The fixed face of a valve that joins a central line to one of twelve others. z = 0 is its joint with the housing, front positive; mm.

- Twelve ports 30° apart, one of them at 105° counterclockwise from the right, and one in the centre. All take 1/4-28 flat-bottom fittings, 6.5 deep, on 1/16 inch tube.
- A pressed-in plastic seat forms each port's floor: 5.56 across and 5.7 long, with a nose for a 118° drill point.
- A flat rotor, 20.9 across, presses on it at z = −6 with 2 kN. Its groove runs from the centre to R8.24.
- Housing, 53 across: M2.5 cap screws, heads 4.5, on R23.25 every 30° from 0°; 3 mm dowels on R23 at 15° and 165°, standing out 3.
- A ring with a 31 bore centres it behind z = 0.
- 50 bar; water, methanol, acetonitrile; bore at least 1.
- 150 a year.

Straight passages are short and easy to clean, so the ports stand square to a 35° cone and point at the rotor's groove. With mouths on a 42 mm circle, each 1.2 mm passage meets the sealing land at R8.24. The fittings fan out, and about 2 mm of steel stays between the threads at their deep ends.

I turn it from 316 bar for the solvents. An indexing jig holds it for the slanted holes. A tap needs run-out, so the thread goes 8.4 mm deep. Below it a 5.5 mm reamed bore grips the seat, and the drill's cone takes its nose.

Only a land 19.5 mm across touches the rotor. Less its holes and the groove that is about 272 mm², or 7.4 MPa against 5 of liquid. It is ground and lapped. A 3 mm pilot centres the piece in the ring. The screw heads sit between the ports, sunk to z = 7.

CAD program (FreeCAD, mm):

```python
"""Stator."""

import math
import FreeCAD as App
import Part
from FreeCAD import Vector

VALVE_D = 53
STATOR_H, STATOR_FACE_D, STATOR_CONE = 14.5, 35.5, 35
PORTS, PORT_R, FIRST_PORT = 12, 21, 105  # the mouths' circle; the angle of port 12
PORT_D = 6.35
PORT_TAPPED, PORT_BORE, PORT_REAMED, PORT_DRILLED = 8.4, 5.5, 10.5, 11
PASSAGE_D = 1.2  # straight on from each port to the land; the seat round it stops the tube
STATOR_SCREW_R, STATOR_SEAT_D, STATOR_SEAT_Z = 23.25, 4.9, 7
BOSS_D, BOSS_L, LAND_D, LAND_Z = 31, 3, 19.5, -6  # the stator's pilot and sealing land
DOWEL_R = 23
DOWEL_ANGLES = (15, 165)
DOWEL_HOLE, DOWEL_HOLE_L = 3.1, 4  # in the stator
PILOT_PLAY = 0.03
EDGE = 0.3
REAM_STOCK = 0.2
DRILL_POINT = 0.3  # its length, in diameters
STATOR_RIM_H = STATOR_H - (VALVE_D - STATOR_FACE_D) / 2 * math.tan(math.radians(STATOR_CONE))
PORT_Z = STATOR_H - (PORT_R - STATOR_FACE_D / 2) * math.tan(math.radians(STATOR_CONE))
PASSAGE_L = (PORT_Z - LAND_Z) / math.cos(math.radians(STATOR_CONE))  # from a mouth to the land
CLEAR = {2.5: 2.9, 3: 3.4, 4: 4.5, 5: 5.5}
OVERRUN = 1  # of the hole tools, out of the mouth


def polar(radius, angles):
    return [(radius * math.cos(math.radians(a)), radius * math.sin(math.radians(a))) for a in angles]


def flat_hole(d, depth):
    return Part.makeCylinder(d / 2, depth + OVERRUN, Vector(0, 0, -depth))


def drilled_hole(d, depth):
    """A blind hole that ends in the drill's point."""
    point_l = DRILL_POINT * d
    point = Part.makeCone(0, d / 2, point_l, Vector(0, 0, -depth - point_l))
    return flat_hole(d, depth).fuse(point)


def half_section(points):
    """The section of a turned piece, from (radius, z) points."""
    corners = [Vector(r, 0, z) for r, z in points]
    return Part.Face(Part.makePolygon(corners + corners[:1]))


PORT_ANGLES = [FIRST_PORT - k * 360 / PORTS for k in range(PORTS)]
PORT_TILT = App.Placement(Vector(PORT_R, 0, PORT_Z), App.Rotation(Vector(0, 1, 0), STATOR_CONE))
PORT_PLACES = [App.Placement(Vector(0, 0, 0), App.Rotation(Vector(0, 0, 1), a)) * PORT_TILT for a in PORT_ANGLES]
ALL_PORTS = [*PORT_PLACES, App.Placement(Vector(0, 0, STATOR_H), App.Rotation())]  # and the common one
STATOR_SCREWS = polar(STATOR_SCREW_R, [a + 180 / PORTS for a in PORT_ANGLES])
STATOR_FRONT = [(STATOR_FACE_D / 2, STATOR_H), (VALVE_D / 2 - EDGE, STATOR_RIM_H + EDGE * math.tan(math.radians(STATOR_CONE))),
                (VALVE_D / 2, STATOR_RIM_H - EDGE)]  # face, cone, and the broken edge of the rim
STATOR_BACK = [(LAND_D / 2, LAND_Z), ((BOSS_D - PILOT_PLAY) / 2, -BOSS_L), ((BOSS_D - PILOT_PLAY) / 2, 0),
               (VALVE_D / 2 - EDGE, 0), (VALVE_D / 2, EDGE)]

section = half_section([(0, LAND_Z), *STATOR_BACK, *STATOR_FRONT[::-1], (0, STATOR_H)])
stator = section.revolve(Vector(0, 0, 0), Vector(0, 0, 1), 360)

port = flat_hole(PORT_D, PORT_TAPPED)
port = port.fuse(flat_hole(PORT_BORE, PORT_REAMED))
port = port.fuse(drilled_hole(PORT_BORE - REAM_STOCK, PORT_DRILLED))
port = port.fuse(flat_hole(PASSAGE_D, PASSAGE_L + PASSAGE_D))
for place in ALL_PORTS:
    stator = stator.cut(port.transformed(place.toMatrix()))

screw_hole = flat_hole(STATOR_SEAT_D, STATOR_H - STATOR_SEAT_Z).fuse(flat_hole(CLEAR[2.5], STATOR_H))
for x, y in STATOR_SCREWS:
    stator = stator.cut(screw_hole.translated(Vector(x, y, STATOR_H)))

dowel_hole = drilled_hole(DOWEL_HOLE, DOWEL_HOLE_L)
for x, y in polar(DOWEL_R, DOWEL_ANGLES):
    place = App.Placement(Vector(x, y, 0), App.Rotation(Vector(1, 0, 0), 180))
    stator = stator.cut(dowel_hole.transformed(place.toMatrix()))

result = stator
Part.show(result)
```
